- Job: hold the wing's skins in shape just outboard of its servo bay, and support one end of the servo tray.
- Datum: the control surfaces' hinge line; x forward and square to it, z up.
- Skins: 0.5 mm, meeting at a nose at x = 184. Near x = 110 they lie at z = +25 and -22.
- Spar: 30 mm square, centred on x = 116, z = 1, crossing at a slight angle.
- Two strips 4 mm thick run along the spar, one under each skin, and cross the rib. There they are notched from the spar's side, which leaves them 3 mm deep.
- Leading-edge tube: 12 mm, centred on x = 178, z = -11. A 3 mm rear spar has its front face at x = 16.
- Servo tray: a tab 24 by 3 mm, at x = 60 to 84, z = 10 to 13. It brings up to 125 N fore and aft.
- A cable runs near x = 27, z = -1.
- Lift on this rib: about 70 N. 80 a year.

The loads are small, but the rib needs a broad edge to glue to thin skins. Plywood 4 mm thick gives that edge at about a quarter of aluminium's weight, and a laser cuts the whole part.

The outline leaves 0.15 mm for glue under the skins. The spar passes through a closed opening 30.5 mm wide, a little wider than the tube because they cross at an angle. At the front the rib ends in a half-round seat against the leading-edge tube. Two notches 3.1 mm deep let the strips cross it.

The tray's tab has a slot with 0.1 mm of play. Its 125 N bears on 3 × 4 mm, or about 10 MPa, which the wood stands. Below it a long window passes the cable, and an 18 mm hole ahead of the spar saves weight.

CAD program (FreeCAD, mm):

```python
"""Rib D, drawn flat with the hinge line at the origin: x forward, y up (the brief's z), thickness along z."""

import math
import FreeCAD as App
import Part
from FreeCAD import Vector

X = Vector(1, 0, 0)
Y = Vector(0, 1, 0)
Z = Vector(0, 0, 1)
SIDES = (-1, 1)  # lower, upper
BOND = 0.15
FIT = 0.1
WING_SKIN = 0.5
ROOT_Y, TIP_Y, MID_Y, HINGE_Z = 530, 2380, 1450, 162
ROOT_ROW = (131, 157, 40, 168, 26.5, -123, HINGE_Z)
TIP_ROW = (-122, 146, -185, 160, 20.5, -250, HINGE_Z)
SPAR_X = 55
SPAR_Z = 163
OUTER_SPAR = 30
ROOT_RIB_T = 5
TIP_RIB_T = 8
RIB_T = 4
REAR_SPAR_T = 3
PANEL_GAP = 0.2
PANEL_Y = (ROOT_Y + PANEL_GAP + ROOT_RIB_T, TIP_Y - TIP_RIB_T)
SPAR_SWEEP = math.degrees(math.atan2(SPAR_X - TIP_ROW[2], PANEL_Y[1] - PANEL_Y[0]))
EDGE_TUBE_D = 12
BAY_HALF = 82
RIB_STATIONS = dict(zip("ABCDEF", (-640, -360, -BAY_HALF, BAY_HALF, 350, 620)))  # along the hinge from the servo bay
WING_CABLE = 30
NOSE_R = 10
SHROUD = 7
REAR_SPAR = 13
SHORT_LINK = 60
SERVO = (40, 20, 38)
SERVO_TRAY_T = 3


def rounded(xs, ys, r):
    """A rectangle with round corners."""
    (x0, x1), (y0, y1) = xs, ys
    corners = ((x1 - r, y0 + r, 270), (x1 - r, y1 - r, 0), (x0 + r, y1 - r, 90), (x0 + r, y0 + r, 180))
    arcs = [Part.makeCircle(r, Vector(x, y, 0), Z, a, a + 90) for x, y, a in corners]
    edges = []
    for arc, following in zip(arcs, arcs[1:] + arcs[:1]):
        edges += [arc, Part.makeLine(arc.Vertexes[-1].Point, following.Vertexes[0].Point)]
    return Part.Face(Part.Wire(edges))


def pierce(x, y, d):
    return Part.Face(Part.Wire([Part.makeCircle(d / 2, Vector(x, y, 0))]))


def window(xs, ys, r=0):
    if r:
        return rounded(xs, ys, r)
    corners = [(xs[0], ys[0]), (xs[1], ys[0]), (xs[1], ys[1]), (xs[0], ys[1]), (xs[0], ys[0])]
    return Part.Face(Part.makePolygon([Vector(x, y, 0) for x, y in corners]))


def mix(a, b, f):
    return tuple(p + (q - p) * f for p, q in zip(a, b))


def contour(row, side):
    """One side of an aerofoil from its nose aft to the shroud ahead of the hinge."""
    nose_x, nose_z, crown_x, crown_z, half, hinge_x, hinge_z = row
    crown, hinge = crown_z + side * half, hinge_z + side * NOSE_R
    points = [Vector(crown_x + (nose_x - crown_x) * math.cos(t),
                     nose_z + (crown_z - nose_z) * math.sin(t) ** 2 + side * half * math.sin(t), 0)
              for t in (math.radians(10 * i) for i in range(10))]
    end = 1 - SHROUD / (crown_x - hinge_x)
    points += [Vector(crown_x + (hinge_x - crown_x) * w, crown + (hinge - crown) * w ** 1.8, 0)
               for w in (end * i / 8 for i in range(1, 9))]
    return points


def inset(points, side, depth):
    """The contour moved inward."""
    moved = [points[0] - X * depth]
    for i in range(1, len(points)):
        along = (points[min(i + 1, len(points) - 1)] - points[i - 1]).normalize()
        inward = Vector(-along.y, along.x, 0) * side
        moved.append(points[i] + inward * depth)
    return moved


def curve(points):
    spline = Part.BSplineCurve()
    spline.interpolate(Points=points, Parameters=[float(i) for i in range(len(points))])
    return spline.toShape()


def outline(row, depth=0):
    """A whole aerofoil, from its lower rear end round the nose to its upper rear end."""
    lower, upper = (inset(contour(row, side), side, depth) for side in SIDES)
    return lower[:0:-1] + upper


PANEL = [(ROOT_Y + PANEL_GAP, ROOT_ROW), (TIP_Y, TIP_ROW)]
HINGE_ROOT = Vector(ROOT_ROW[5], ROOT_Y + PANEL_GAP, HINGE_Z)
HINGE_WAY = (Vector(TIP_ROW[5], TIP_Y, HINGE_Z) - HINGE_ROOT).normalize()


def hinge_at(y):
    return HINGE_ROOT + HINGE_WAY * ((y - HINGE_ROOT.y) / HINGE_WAY.y)


def panel_row(y):
    return mix(ROOT_ROW, TIP_ROW, (y - HINGE_ROOT.y) / (TIP_Y - HINGE_ROOT.y))


def bay_plane(along=0):
    """Square to the wing's hinge, so far outward of the servo bay's middle: x forward, y up."""
    turn = App.Rotation(HINGE_WAY.cross(Z), Z, HINGE_WAY * -1, "ZXY")
    return App.Placement(hinge_at(MID_Y) + HINGE_WAY * along, turn)


def panel_section(plane, depth):
    """The left wing's aerofoil where a plane cuts it, in that plane."""
    to_local = plane.inverse()
    ends = [[to_local.multVec(Vector(p.x, y, p.y)) for p in outline(row, depth)] for y, row in PANEL]
    return [Vector(*mix((a.x, a.y), (b.x, b.y), a.z / (a.z - b.z)), 0) for a, b in zip(*ends)]


def height_at(row, x, side, depth=0):
    points = inset(contour(row, side), side, depth)
    a, b = next((a, b) for a, b in zip(points, points[1:]) if b.x <= x)
    return a.y + (b.y - a.y) * (x - a.x) / (b.x - a.x)


def rib_face(points, rear):
    """A rib's outline, cut square at its rear."""
    face = Part.Face(Part.Wire([curve(points), Part.makeLine(points[-1], points[0])]))
    return face.cut(window((rear - 400, rear), (-400, 400)))


TRAY_TAB = (0, 24)


def tray_slot(reach, xs):
    low = SERVO[1] / 2
    return window((reach + xs[0] - FIT, reach + xs[1] + FIT), (low - FIT, low + SERVO_TRAY_T + FIT))


SPAR_WAY = App.Rotation(Z, SPAR_SWEEP).multVec(Y)
SPAR_ROOT = Vector(SPAR_X, PANEL_Y[0], SPAR_Z)
EDGE_TUBE = [Vector(row[0] - WING_SKIN - EDGE_TUBE_D / 2 - back, y, row[1] + up)
             for y, back, up in zip(PANEL_Y, (0.2, 0.3), (-0.15, 0.55)) for row in [panel_row(y)]]


def crossing(plane, at, way):
    normal = plane.Rotation.multVec(Z)
    p = plane.inverse().multVec(at + way * ((plane.Base - at).dot(normal) / way.dot(normal)))
    return p.x, p.y


def under_skin(y, aft, side):
    """The glue line under a skin of the left wing, at that share of the way from the spar to the hinge."""
    spar = SPAR_X + (y - PANEL_Y[0]) * SPAR_WAY.x / SPAR_WAY.y
    x = spar + (hinge_at(y).x - spar) * aft
    return Vector(x, y, side * min(side * height_at(panel_row(y), x + s * RIB_T / 2, side, WING_SKIN + FIT) for s in SIDES))


STRIPS = {name: (side, notch, under_skin(PANEL_Y[0] + 1, aft, side), under_skin(end, aft, side))
          for name, side, notch, aft, end in (("Upper strip", 1, 3, 0, 1795), ("Lower strip", -1, 3, 0, PANEL_Y[1] - 1), ("Stringer", 1, 8, 0.5, 1365))}


def panel_rib(along):
    """The outline of a rib square to the hinge, with the ways of spar, strips and leading edge tube."""
    plane = bay_plane(along)
    tube = crossing(plane, EDGE_TUBE[0], EDGE_TUBE[1] - EDGE_TUBE[0])
    spar = crossing(plane, SPAR_ROOT, SPAR_WAY)
    rib = rib_face(panel_section(bay_plane(along + RIB_T / 2), WING_SKIN + BOND), REAR_SPAR + REAR_SPAR_T + FIT)
    for side, notch, start, end in STRIPS.values():
        x, z = crossing(plane, start, end - start)
        if plane.multVec(Vector(x, z, 0)).y < end.y:
            rib = rib.cut(window((x - RIB_T / 2 - 0.25, x + RIB_T / 2 + 0.25), sorted((z - side * (notch + FIT), side * 50))))
    rib = rib.cut(window((tube[0] - 1.5, tube[0] + 20), (-50, 50)))
    rib = rib.cut(pierce(tube[0], tube[1], EDGE_TUBE_D + 2 * BOND))
    half = OUTER_SPAR / 2
    rib = rib.cut(window((spar[0] - half - 0.25, spar[0] + half + 0.25), (spar[1] - half - FIT, spar[1] + half + FIT), 3))
    rib = rib.cut(pierce(spar[0] + 34, spar[1] - 1, 18))
    return rib, spar[0]


letter = "D"

along = RIB_STATIONS[letter]
rib, spar = panel_rib(along)
rib = rib.cut(window((WING_CABLE - 6, spar - 24), (-7, 5), 5.5))
rib = rib.cut(tray_slot(SHORT_LINK, TRAY_TAB))

result = rib.translated(Z * (-RIB_T / 2)).extrude(Z * RIB_T).removeSplitter()
Part.show(result)
```
